- Closes the front mouth of a hollow aluminium rail, so that spray and rinse water stay out of the drone's wiring.
- The hollow measures 16.6 × 42.6 mm. A bead 7 mm wide stands 3.3 mm into it at the middle of each short wall, and one 6 mm wide stands 2 mm in at the middle of each long wall.
- Depths count from the mouth. At 8 mm, one long wall has an open 8.5 mm tool hole, which must be closed too. Opposite it, a screw head 7.6 mm across stands 2.2 mm off the bead.
- Leads enter through a 25 mm window centred 29 mm in. It must stay free, and so must its grommet, whose flange inside is 31 mm across.
- It is fitted once, after that screw, and carries no load. By then an arm's root stands as near as 2 mm before the mouth, so the part goes in at the rail's open rear end, 404 mm back. The grommet follows later.
- 4,000 a year.

One plug has to fill a hollow with four beads, cover a side hole and give way round a screw head. Closed-cell foam does this without a moulded shape, and a steel-rule die cuts it from sheet.

The outline follows the hollow and its beads, but stands 0.7 mm into every wall: 18 × 44 mm overall. That squeeze presses the foam against the metal all round, and adhesive keeps it there. On the plug, the adhesive would be wiped off along the rail. So it is brushed onto the walls behind the mouth, through the lead window, and a rod pushes the dry plug up into it from the rear.

The sheet is 12 mm thick. Set 1.5 mm inside the mouth, the plug reaches from 1.5 to 13.5 mm deep. The tool hole spans 3.75 to 12.25 mm, so it is covered with over 1 mm to spare at each end, and the plug ends where the grommet's flange begins, so the lead window stays free.

The model, in build123d:

```python
"""Rail cap. Its outer face lies on z = 0, 1.5 mm inside the rail's mouth, and +z points into the rail."""

from build123d import *

RAIL_W, RAIL_H, RAIL_WALL = 19, 45, 1.2
BEAD_W, TOP_BEAD, SIDE_BEAD = 7, 4.5, 3.2  # beads inside rails and roots take the M4 and M3 threads
RAIL_CAP_T = 12
RAIL_CAP_SQUEEZE = 0.7


def outline(points, plane=Plane.XY):
    """A face bounded by straight lines."""
    face = Face(Wire.make_polygon([plane.from_local_coords(p) for p in points]))
    return face if face.normal_at().dot(plane.z_dir) > 0 else -face


def whole(half):
    """A symmetric outline from its right half."""
    return [*half, *[(-x, y) for x, y in reversed(half)]]


def rail_room(grown):
    """The corners of a rail's hollow, drawn so far into its walls and beads."""
    w, h, top, side = RAIL_W / 2 - RAIL_WALL + grown, RAIL_H / 2 - RAIL_WALL + grown, RAIL_H / 2 - TOP_BEAD + grown, RAIL_W / 2 - SIDE_BEAD + grown
    across, along = BEAD_W / 2 - grown, (BEAD_W - 1) / 2 - grown
    quarter = [(side, along - 0.5), (w, along + 0.5), (w, h), (across + 0.5, h), (across - 0.5, top)]
    return whole([*[(x, -y) for x, y in reversed(quarter)], *quarter])


with BuildPart() as cap:
    extrude(outline(rail_room(RAIL_CAP_SQUEEZE)), amount=RAIL_CAP_T)

result = cap.part
```
